Behind the drive board of a robot joint, a carrier must hold the output encoder and the brake's solenoid in place. Positions are from the joint's axis, angles from X.

- Support: three standoffs on a 46 mm radius at 60°, 180° and 300°, each with a centring collar 4 mm across and 1.2 mm high. Further standoffs screw down from above.
- Encoder: two opposite magnetic heads on one module, fixed by M2 screws at (15.5, −4) and (−15.5, 4) mm.
- Solenoid: 13 mm body below, M6 × 0.5 nose and nut above, at 33 mm and 140°. It must be free to align itself on its pin before the nut is tightened.
- Wires and their plugs pass the middle; a slit grommet for a 13 mm hole then closes round them.
- Plug sockets on the board, 31 mm or more out near ±9°, ±30°, 161°, 201° and 275°, must stay reachable.
- Encoder disc: the motor encoder's glass disc, 50 mm across, turns about the axis 9.2 mm below the carrier, which must shield it from above.
- 12,000 a year.

The encoder reads a magnet across a small gap, so the carrier must sit true to the axis and be non-magnetic. 5052-H32 sheet, 1.5 mm thick, is flat, light and stampable; at this number a progressive die makes outline and holes together.

Three radial slots, 4.04 mm wide and 0.6 mm longer than that, fit over the collars. Together they centre and clock the plate, while their length forgives errors in the standoffs' radius. The sheet is thicker than the collars are high, so the upper standoffs clamp it and not the collars.

From a middle about 50 mm across, 9.6 mm arms reach to the standoffs and a 13 mm arm to the solenoid. The gaps between them leave the plug sockets open from above. The solenoid's hole is 7 mm for a 6 mm nose, which gives it 0.5 mm each way to find its pin. The middle hole is 13 mm, for the grommet.

The middle shields the encoder disc, but not quite to its rim. Between the arms at 60° and 140° its edge runs straight, 22.8 mm from the axis, and leaves up to 2.2 mm of the disc bare; elsewhere it is less than 0.5 mm. A 52 mm circle must be added to the outline to cover the whole disc; it stays clear of the plug sockets.

CAD program (OpenSCAD, mm):

```openscad
// Large rear plate.

$fn = 96;

SLIP = 0.02;  // off the radius of a pilot
CLEAR = 2.4;  // M2
STANDOFF_AT = [60, 180, 300];
PLATE_PILOT = [4, 1.2, 0.6];  // on each board standoff, in a radial slot of the rear plate: across, high; the slot is so much longer
REAR_PLATE = 1.5;
REAR_LOBE = 4.8;
BRAKE_AT = 140;
SOLENOID = [13, 14.5, 9];  // across, long, depth of its bore
SOLENOID_NOSE = [6, 0.5, 5.5, 7];  // thread, pitch, long, its hole in the rear plate
SENSOR = [10, 13, 3.2, 4];  // each of the output encoder's two heads: deep, wide, high, its screw to one side

axle = 9.5;  // outside radius
posts = 46;
brake = 33;
disc = 25;
wire_hole = 6.5;  // in the rear plate; the plugs pass it
sensor_x = -axle - 1 - SENSOR[0] / 2;

eps = 0.1;

function polar(radius, angle) = [radius * cos(angle), radius * sin(angle)];

function unit(v) = v / norm(v);

// The arc that rounds the corner at "here" between its two neighbours.
function corner(before, here, after, r) =
    let (
        back = unit(before - here),
        on = unit(after - here),
        half = acos(back * on) / 2,
        reach = r / tan(half),
        centre = here + unit(back + on) * r / sin(half),
        a = here + back * reach - centre,
        b = here + on * reach - centre,
        start = atan2(a[1], a[0]),
        sweep = (atan2(b[1], b[0]) - start + 540) % 360 - 180,
        steps = max(1, ceil($fn * abs(sweep) / 360))
    )
    [for (k = [0:steps]) centre + polar(r, start + sweep * k / steps)];

// A closed outline; the third number on a point rounds that corner.
module outline(points) {
    n = len(points);
    xy = [for (p = points) [p[0], p[1]]];
    polygon([
        for (i = [0:n - 1])
            each corner(xy[(i + n - 1) % n], xy[i], xy[(i + 1) % n], points[i][2])
    ]);
}

// An arm along "angle", with its two roots at the given distances from the axis.
function arm(angle, reach, half, first = disc, last = disc) = [
    for (p = [
        [first, -half, 1],
        [reach + half, -half, half - 0.8],
        [reach + half, half, half - 0.8],
        [last, half, 1]
    ])
        [p[0] * cos(angle) - p[1] * sin(angle), p[0] * sin(angle) + p[1] * cos(angle), p[2]]
];

// A shield over the encoder disc, with an arm to each standoff and one to the solenoid; the sockets stay free.
rear_plate_points = concat(
    arm(STANDOFF_AT[0], posts, REAR_LOBE),
    arm(BRAKE_AT, brake, SOLENOID[0] / 2, last = disc + 4),  // it shares its root with the next arm
    arm(STANDOFF_AT[1], posts, REAR_LOBE, first = disc + 4, last = disc + 4),
    [
        concat(polar(disc + 4, STANDOFF_AT[1] + 32), 4),
        concat(polar(disc + 2, STANDOFF_AT[1] + 70), 8)
    ],
    arm(STANDOFF_AT[2], posts, REAR_LOBE),
    [for (side = [-1, 1]) concat(polar(disc + 3, side * 28), 5)]
);

// Three radial slots centre and clock the rear plate on its standoffs.
module pilot_slots() {
    for (angle = STANDOFF_AT)
        hull()
            for (side = [-1, 1])
                translate(polar(posts + side * PLATE_PILOT[2] / 2, angle))
                    circle(d = PLATE_PILOT[0] + 2 * SLIP);
}

difference() {
    linear_extrude(REAR_PLATE)
        outline(rear_plate_points);

    translate([0, 0, -eps])
        linear_extrude(REAR_PLATE + 2 * eps) {
            circle(r = wire_hole);
            pilot_slots();
            translate(polar(brake, BRAKE_AT))
                circle(d = SOLENOID_NOSE[3]);
            for (side = [-1, 1])
                translate([side * sensor_x, side * SENSOR[3]])
                    circle(d = CLEAR);
        }
}
```
